At its right end, the bed of a linear stage needs a stop for the carriage and an outlet for the motor lead. Sizes are in mm from the middle of the end face's foot, x outward, y rearward.
- Bed: 100 wide, 9 thick, with M3 threads at y ±33.5, height 4.5.
- Buffer: polyurethane, 8 in diameter, 12 long, with an M4 stud 3.5 long, at y 0, height 15. Its tip must lie at x -6, or the carriage loses travel. A crash squeezes it by 3.8 with 520 N.
- Motor lead: at y -25, height 6.5, in a rubber sleeve of 6.5 diameter. It is laid in from below.
- Lead clamp: 15 wide, centred on y -22, reaching up to height 6.5. It covers the sleeve's lower half and has an M3 screw from below at y -19.
- Room: a base at height 0, a post at x 36.
- Quantity: 120 a year.

A 12 mm buffer may stand only 6 mm out, so its other half sits in a well 6 mm deep. Squeezed by 3.8 mm, it swells to 8 × √(12/8.2) = 9.7 mm, and the well is bored to that. Behind the well, 3.5 mm of M4 thread takes the whole stud, which makes the plate 9.5 mm thick.

In a crash the plate tips about its chamfered lower edge. The two M3 screws then hold 520 × 14.6 / 4.1 = 1,850 N, or 926 N each. Over 5.03 mm² that is 184 MPa, which steel screws bear. Their heads are sunk 3.3 mm.

A notch of 15.2 x 6.5 mm, open below, lets the lead in sideways and takes the clamp. Its roof keeps the upper half of a 6 mm hole, so the 6.5 mm sleeve is squeezed on to the lead. An M3 thread beside it holds the clamp.

The plate is milled from aluminium and anodised. Each end also has two M2.5 threads.

CAD program (OpenSCAD, mm):

```openscad
// Outlet plate. The right end plate, notched from below for the motor lead and its clamp

$fn = 96;
EPS = 0.01;

// Rotations that point z the given way
DOWN = [180, 0, 0];
LEFT = [0, -90, 0];
RIGHT = [0, 90, 0];
SIDES = [-1, 1];
PITCH = [[1.6, 0.35], [2, 0.4], [2.5, 0.45], [3, 0.5], [4, 0.7], [5, 0.8], [6, 1]];  // ISO metric coarse
CLEARANCE = [[1.6, 1.8], [2, 2.4], [3, 3.4], [4, 4.5], [5, 5.5], [6, 6.6]];
COUNTERBORE = [[3, 6], [4, 8], [5, 10], [6, 11]];
BROKEN_EDGE = 0.4;

function across(length, middle = 0) = [middle - length / 2, middle + length / 2];

BASE_T = 10;
BED_T = 9;
LEAD_Y = -25;
LEAD_H = 6.5;
CLAMP_BORE = 6;
CLAMP_Y = -22;
CLAMP_W = 15;
CLAMP_PLAY = 0.2;
CLAMP_SCREW_Y = -19;
CLAMP_THREAD = 6.5;
END_T = 9.5;
END_W = 86;
END_H = 20.5;
END_SCREW_Y = 33.5;
END_SCREW_Z = BED_T / 2;
END_SINK = 3.3;
END_SIDE_HOLES = [5.5, 15.5];
END_SIDE_SIZE = 2.5;
END_SIDE_THREAD = 4;
BUFFER_OUT = 6;
BUFFER_Z = 25;
BUFFER_L = 12;
BUFFER_WELL_D = 9.7;
BUFFER_SINK = BUFFER_L - BUFFER_OUT;

// Places on a face that looks the given way.
module on_face(way, places) {
    for (p = places) translate(p) rotate(way) children();
}

// A pad or pocket between two limits on each axis.
module block(x, y, z) {
    translate([x[0], y[0], z[0]])
        cube([x[1] - x[0], y[1] - y[0], z[1] - z[0]]);
}

// A cutter that hangs from the face it opens.
module bore(d, depth) {
    translate([0, 0, -depth]) cylinder(d = d, h = depth + EPS);
}

// A blind thread, with its core drilled three pitches deeper.
module tapped(size, depth) {
    pitch = lookup(size, PITCH);
    bore(size, depth);
    bore(size - pitch, depth + 3 * pitch);
}

module counterbored(size, sink, through) {
    bore(lookup(size, CLEARANCE), through + EPS);
    bore(lookup(size, COUNTERBORE), sink);
}

// The plate's body, with the edges of both its large faces broken.
module end_blank() {
    hull() {
        block([BROKEN_EDGE, END_T - BROKEN_EDGE], across(END_W), [0, END_H]);
        block([0, END_T], across(END_W - 2 * BROKEN_EDGE), [BROKEN_EDGE, END_H - BROKEN_EDGE]);
    }
}

// Origin at the foot of the face that meets the bed.
module end_plate() {
    difference() {
        end_blank();
        on_face(RIGHT, [for (s = SIDES) [END_T, s * END_SCREW_Y, END_SCREW_Z]])
            counterbored(3, END_SINK, END_T);
        on_face(LEFT, [[0, 0, BUFFER_Z - BASE_T]]) {
            bore(BUFFER_WELL_D, BUFFER_SINK);
            bore(4, END_T + EPS);  // tapped through
        }
        for (s = SIDES)
            on_face([-90 * s, 0, 0], [for (z = END_SIDE_HOLES) [END_T / 2, s * END_W / 2, z]])
                tapped(END_SIDE_SIZE, END_SIDE_THREAD);
    }
}

difference() {
    end_plate();
    block([-EPS, END_T + EPS], across(CLAMP_W + CLAMP_PLAY, CLAMP_Y), [-EPS, LEAD_H]);
    on_face(RIGHT, [[END_T, LEAD_Y, LEAD_H]])
        bore(CLAMP_BORE, END_T + EPS);
    on_face(DOWN, [[END_T / 2, CLAMP_SCREW_Y, LEAD_H]])
        tapped(3, CLAMP_THREAD);
}
```
